Cover the top of a measuring machine's carriage, where rollers and a belt clamp lie open. Datum: the column's centre and the arm's axis; x to the right, y to the rear.

- The column, 182 mm square, passes through, and so does a 30 mm belt in front, down to y = -104. Magnets on the column's rear face, at x = 11, stand out to y = 95 and pass through too.
- Three posts end at z = 399, at (11, 120), (-120, 11) and (120, -11), with M6 threads for screws with 8 mm shoulders. A 20 mm buffer rises past the top at (-11, 120).
- Two shrouds surround the cap. Their roof opening runs from x = -176 to 147 and y = -222 to 157, and climbs to the right. The rear shroud's left corner is cut away at z = 238, from y = -55 to 143, and must be covered too.
- On the right, two 18 mm posts cross at z = 240, y = -69 and -41.
- A brace stands left of x = -225.

No loads but hands. 20 a year; tooling under €5,000.

Twenty a year with a cheap tool and a rounded shape points to thermoforming: 3 mm ABS over a raised tool, with the openings cut on the mill.

The rim lies at z = 240 and the top at 402, so its inside rests on the posts at 399. All walls lean inward, which releases the cap from the tool. The left one leans most, from x = -178 to -142.

A ledge at the foot of the left wall covers the rear shroud's missing corner. It reaches x = -216 at most, at least 9 mm short of the brace, and its top falls outward by 22°. In front of it the left wall is whole. Nothing has to pass there, and a relief of 132 x 32 mm right through the wall would let fingers in to the rollers about 55 mm behind it.

The column's way is 194 mm square, 6 mm clear of the column all round but only 2 mm clear of its magnets, and widens in front for the belt. The buffer gets a hole of 22 mm and the shoulder screws 8.5 mm. On the right a notch up to z = 254 straddles the two crossing posts.

The part in build123d (millimetres):

```python
"""Upper cap."""

import math
from build123d import *

UP, DOWN, RIGHT, LEFT, BACK, FRONT = (Vector(v) for v in ((0, 0, 1), (0, 0, -1), (1, 0, 0), (-1, 0, 0), (0, 1, 0), (0, -1, 0)))
CUT = Mode.SUBTRACT
SHOULDER_SCREW = {4: (5.5, 8.5, 8), 6: (8, 12, 9)}  # for the plastic covers: shoulder, head and length of thread
X_TRAVEL, Z_TRAVEL, Y_TRAVEL = (-1370, 2630), (-823, 677), (-615, 885)
OVERRUNS = (30, 12, 17)  # each axis's room to brake in, from a limit switch to its buffer
X_RANGE, Z_RANGE, Y_RANGE = ((low - overrun, high + overrun) for (low, high), overrun in zip((X_TRAVEL, Z_TRAVEL, Y_TRAVEL), OVERRUNS))
STRIP_PROUD = 1.5
BAR_T = 30
BAR_SCREWS = 29
BAR_PITCH = 22
BUFFER_D, BUFFER_H = 20, 20
MIDDLE_POST = 55
HIGH_STOP_D = 22
COLUMN = 91
BELT_W = 30
ARM_Z = 1805
CARRIAGE_Z = (-140, 314)
SLEEVE_BORE = 97
SLEEVE_FLANGE = 129
SHROUD_DRAFT = 3
UPPER_CAP = (((-178, 167), (-221, 156), 240), ((-142, 140), (-213, 148), 402))
CAP_WALL = 3
CAP_LEDGE = ((-216, -53), (-206, 142))
CAP_LEDGE_Z = 250
CAP_LEDGE_SLOPE = 22
CAP_NOTCH = ((-90, -20), 254)  # the right wall clears the shrouds' upper posts
Z_CHAIN = (75, 24, 50, 30)
Z_CHAIN_BEND = (-227.5, 1228)
Z_END_FOOT = 5.5


def at(point, way=UP, across=None):
    """A place whose z points along way and whose x points across."""
    return Location(Plane(point, x_dir=across, z_dir=way))


def both(size):
    return -size, size


def level(points, z):
    return [(x, y, z) for x, y in points]


def oblong(xs, ys, radius=0, plane=Plane.XY):
    with BuildSketch(plane) as shape:
        with Locations((sum(xs) / 2, sum(ys) / 2)):
            size = abs(xs[1] - xs[0]), abs(ys[1] - ys[0])
            RectangleRounded(*size, radius) if radius else Rectangle(*size)
    return shape.sketch


def sink(points, face, outline):
    tool = Solid.revolve(Face(Wire.make_polygon([(d / 2, 0, -z) for d, z in outline])), 360, Axis.Z)
    with Locations(*[at(p, face) for p in points]):
        add(tool, clean=False, mode=CUT)


HOLES = []


def listed(points, face, **sizes):
    HOLES.extend({"at": Vector(point), "face": face, **sizes} for point in points)


def drilled(points, face, d, depth, counterbore=None, blind=False, reamed=False):
    """Holes into the face that looks along face; a blind one ends in the drill's point."""
    mouth = [(counterbore[0], 0), counterbore, (d, counterbore[1])] if counterbore else [(d, 0)]
    sink(points, face, [(0, 0), *mouth, (d, depth), (0, depth + 0.3 * d * blind)])
    listed(points, face, d=d, depth=depth, counterbore=counterbore, blind=blind, reamed=reamed)


UPPER_STOP = (-BAR_PITCH / 2, COLUMN - STRIP_PROUD, ARM_Z + Z_RANGE[1] + CARRIAGE_Z[1] + BAR_T + MIDDLE_POST + BUFFER_H + HIGH_STOP_D / 2)
SHROUD_LEAN = math.tan(math.radians(SHROUD_DRAFT))
COLUMN_BARS = [at((0, 0, z), way, RIGHT.rotate(Axis.Z, turn)) * Pos(0, COLUMN, 0) for z, way in zip(CARRIAGE_Z, (DOWN, UP)) for turn in range(0, 360, 90)]
CHAIN_BLOCK = (Z_CHAIN_BEND[0] + Z_CHAIN[0] + Z_CHAIN[1] / 2 + Z_END_FOOT, -SLEEVE_FLANGE)


def cap_ledge(wall, past):
    """The step at the upper cap's foot, whose top falls outward like the shroud's."""
    (front, rear), rim, inner = CAP_LEDGE, UPPER_CAP[0][2], UPPER_CAP[1][0][0]

    def outline(z):
        with BuildSketch(Plane.XY.offset(z)) as plan:
            Polygon(front, (inner, front[1]), (inner, rear[1]), rear, align=None)
            fillet(plan.vertices(), 12)
            offset(amount=-wall - SHROUD_LEAN * (z - rim))
        return plan.sketch

    with BuildPart() as ledge:
        extrude(outline(rim - past), 60 + past, taper=SHROUD_DRAFT)
        split(bisect_by=Plane(Pos(front[0], 0, CAP_LEDGE_Z) * Rot(0, -CAP_LEDGE_SLOPE, 0)).offset(-wall), keep=Keep.BOTTOM)
        fillet(ledge.faces().filter_by(GeomType.PLANE).sort_by(Axis.Z)[-1].edges(), 7 - wall)
    return ledge.part


def cap_body(rows, wall, past=0):
    (rim_x, rim_y, rim), (end_x, end_y, end) = rows
    way = 1 if end > rim else -1

    def outline(z):
        f = (z - rim) / (end - rim)
        sides = [[a + f * (b - a) + sign * wall * math.hypot(1, (b - a) / (end - rim)) for a, b, sign in zip(p, q, (1, -1))] for p, q in ((rim_x, end_x), (rim_y, end_y))]
        return oblong(*sides, 12 - wall, Plane.XY.offset(z))

    with BuildPart() as body:
        loft([outline(rim - way * past), outline(end - way * wall)], ruled=True)
        fillet(body.faces().sort_by(Axis.Z)[-(way > 0)].edges(), 7 - wall)
        if way > 0:
            add(cap_ledge(wall, past))
    return body.part


UPPER_BARS = (4, 5, 7)
UPPER_POSTS = [(COLUMN_BARS[k] * Pos(BAR_PITCH / 2, BAR_SCREWS, BAR_T)).position for k in UPPER_BARS]


def cap_notch():
    ys, top = CAP_NOTCH
    return oblong(ys, (UPPER_CAP[0][2] - 20, top), 8.5, Plane.YZ.offset(UPPER_CAP[0][0][1]))


rows = UPPER_CAP
way = 1
screws = [(p.X, p.Y) for p in UPPER_POSTS]

end = rows[1][2]
with BuildPart() as shell:
    add(cap_body(rows, 0))
    add(cap_body(rows, CAP_WALL, 1), mode=CUT)
    with BuildSketch(Plane.XY.offset(end)) as opening:
        Rectangle(2 * SLEEVE_BORE, 2 * SLEEVE_BORE)
        add(oblong(both(BELT_W / 2 + 8), (-SLEEVE_BORE - 18, 0)) if way > 0 else oblong((CHAIN_BLOCK[0] - Z_CHAIN[1] - 13, 0), both(Z_CHAIN[2] / 2 + 5)))
        fillet(opening.vertices(), 8.5)
    extrude(amount=CAP_WALL, dir=DOWN * way, mode=CUT)
    drilled(level(screws, end), UP * way, SHOULDER_SCREW[6][0] + 0.5, CAP_WALL)
    if way > 0:
        drilled([(UPPER_STOP[0], COLUMN + BAR_SCREWS, end)], UP, BUFFER_D + 2, CAP_WALL)
        extrude(cap_notch(), 15, dir=LEFT, mode=CUT)

result = shell.part
```
